Inside the square column of a welding boom, a weight hangs on the far end of the lifting chain. It eases the crank and keeps the chain tight.
- Mass: at least 12 kg.
- The column's bore is 91.6 mm square, and may be as small as 89.8 mm. A weld seam runs down the middle of one wall.
- Eight plastic pads guide it: 20 mm in diameter and 6 mm thick, each with a 10.08 mm stem, 10 mm long. They must miss the seam, whichever wall it is on, and stop the weight turning.
- A steel chain lug with a 23.8 × 19 mm foot joins the middle of the top end.
- It travels 700 mm. That leaves 380 mm for its length.
- 100 a year.

Mass in little room calls for solid steel, and square bar fills a square bore best. S235 bar, 76.2 mm square, measures 88.2 mm over its pads, so it still passes the tightest column with 1.6 mm to spare. Cut to 300 mm it weighs 76.2² × 300 × 7.85 × 10⁻⁶ = 13.7 kg before drilling, and stays well inside the length allowed. S235 also welds readily to the lug. Each side has two holes for pads, 35 mm from either end. They sit 24 mm off the middle, which leaves a clear strip 28 mm wide for the seam on any wall. The upper and lower sets are offset opposite ways, so the weight cannot twist. The holes are 14 mm deep for 10 mm stems, and the stems press in with 0.08 mm of grip. Should a hole be drilled wide, the column's walls still shut the pads in. Saw and drilling jig do all the cutting; the faces need no machining.

CAD program (CadQuery, mm):

```python
"""Counterweight."""

import cadquery as cq

WEIGHT_W, WEIGHT_L, PAD_INSET = 76.2, 300, 35
PAD_OFFSET = 24
PAD_STEM_D = 10
PAD_HOLE_DEPTH = 14

PAD_SEATS = [(PAD_OFFSET, -PAD_INSET), (-PAD_OFFSET, PAD_INSET - WEIGHT_L)]

# The two pad holes of the +X side
bores = (
    cq.Workplane("YZ", origin=(WEIGHT_W / 2, 0, 0))
    .pushPoints(PAD_SEATS)
    .circle(PAD_STEM_D / 2)
    .extrude(-PAD_HOLE_DEPTH)
)

weight = cq.Workplane("XY").rect(WEIGHT_W, WEIGHT_W).extrude(-WEIGHT_L)
for angle in (0, 90, 180, 270):
    weight = weight.cut(bores.rotate((0, 0, 0), (0, 0, 1), angle))

result = weight
```
